A robot's cabinet has its electrics on one removable plate, fitted through a service opening in the side wall. Two of these parts hold the plate, one at the lower edge of the opening and one, turned over, at the upper.

Datum: the middle of the opening's edge, on the wall's inner face.

- The opening is 550 mm wide.
- The plate is 530 mm wide and 4 mm thick. Its far face stands 17 mm in from the wall.
- The lower part carries the plate's weight while the fitter reaches for the screws; plate and electrics weigh about 30 kg.
- Three M5 screws pass through the plate from the opening's side, at 0 and ±240 mm, 9 mm inside the opening's edge. The fitter cannot reach behind to hold a nut.
- 400 a year.

One angle does both jobs: the plate stands on one leg and leans against the other. A 20 × 20 × 3 angle fits directly, since 20 less the 3 mm leg puts the plate's face 17 mm from the wall.

It is stock S235 sawn to 550 mm, the width of the opening, and welded to the wall by the edge of its flat leg. Nothing is bent or milled. The angle must be ordered sharp-cornered: the common hot-rolled one has a radius of about 3.5 mm inside the heel, which would hold the plate's square edge up to that far off its seat, and the screws would miss their threads.

The screws need threads in the part itself. Three M5 holes are tapped through the upright leg, 12 mm from the heel, which is 9 mm above the surface that the plate stands on. Three millimetres give nearly four turns of thread. That is enough here, because the lower ledge takes the weight and the screws only hold the plate back. The pattern is symmetrical, so the same piece serves above and below.

The model, in build123d:

```python
"""Backplate ledge. An angle along x, welded inside the service opening: the backplate stands on the lower one and leans against both.
The origin is the middle of the heel's outer corner: on the lower ledge, 20 mm in from the wall's inner face and 3 mm below the opening's edge. There y points to the wall and z up."""

from dataclasses import dataclass
from build123d import *

PITCH = {2.5: 0.45, 3: 0.5, 4: 0.7, 5: 0.8, 6: 1, 8: 1.25, 10: 1.5, 12: 1.75, 16: 2, 20: 2.5}
POINT = 0.3  # height of a 118 degree drill point, in diameters
HATCH_W = 550
LEDGE, LEDGE_T, LEDGE_SCREW_XS, LEDGE_SCREW_IN = 20, 3, (-240, 0, 240), 9


def placed(place, points):
    return [tuple((place * Pos(*p)).position) for p in points]


def heading(place, way):
    return tuple((place * Pos(*way)).position - place.position)


@dataclass
class Holes:
    """Like holes: drilled, tapped or reamed to d and depth, from their mouths along way."""

    name: str
    mouths: list
    way: tuple
    d: float
    depth: float
    kind: str = "drill"
    blind: bool = False
    counterbore: tuple = None
    countersink: float = 0

    @property
    def drill_d(self):
        return round({"drill": self.d, "tap": self.d - PITCH.get(self.d, 0), "ream": self.d - 0.2}[self.kind] + 0.001, 1)

    @property
    def drill_depth(self):
        return self.depth + {"drill": 0, "tap": 2 * PITCH.get(self.d, 0), "ream": 1}[self.kind] * self.blind

    def moved(self, place):
        return Holes(**{**vars(self), "mouths": placed(place, self.mouths), "way": heading(place, self.way)})

    def profile(self):
        r, core = self.d / 2, self.drill_d / 2
        if self.counterbore:
            mouth = [(self.counterbore[0] / 2, 0), (self.counterbore[0] / 2, self.counterbore[1]), (r, self.counterbore[1])]
        else:
            mouth = [(self.countersink / 2, 0), (r, self.countersink / 2 - r)] if self.countersink else [(r, 0)]
        floor = [(core, self.depth), (core, self.drill_depth)] * (self.blind and self.kind != "drill")
        return [(0, 0), *mouth, (r, self.depth), *floor, (0, self.drill_depth + POINT * self.drill_d * self.blind)]


def drill(patterns):
    """Cuts these holes in the part that is being built."""
    for holes in patterns:
        tool = Solid.revolve(Face(Wire.make_polygon([(r, 0, z) for r, z in holes.profile()])), 360, Axis.Z)
        add([Plane(mouth, z_dir=holes.way) * tool for mouth in holes.mouths], mode=Mode.SUBTRACT)


def ledge_holes():
    return [Holes("backplate screws", [(x, 0, LEDGE_T + LEDGE_SCREW_IN) for x in LEDGE_SCREW_XS], (0, 1, 0), 5, LEDGE_T, "tap")]


with BuildPart() as ledge:
    with BuildSketch(Plane.YZ):
        Rectangle(LEDGE, LEDGE, align=Align.MIN)
        with Locations((LEDGE_T, LEDGE_T)):
            Rectangle(LEDGE, LEDGE, align=Align.MIN, mode=Mode.SUBTRACT)
    extrude(amount=HATCH_W / 2, both=True)
    drill(ledge_holes())

result = ledge.part
```
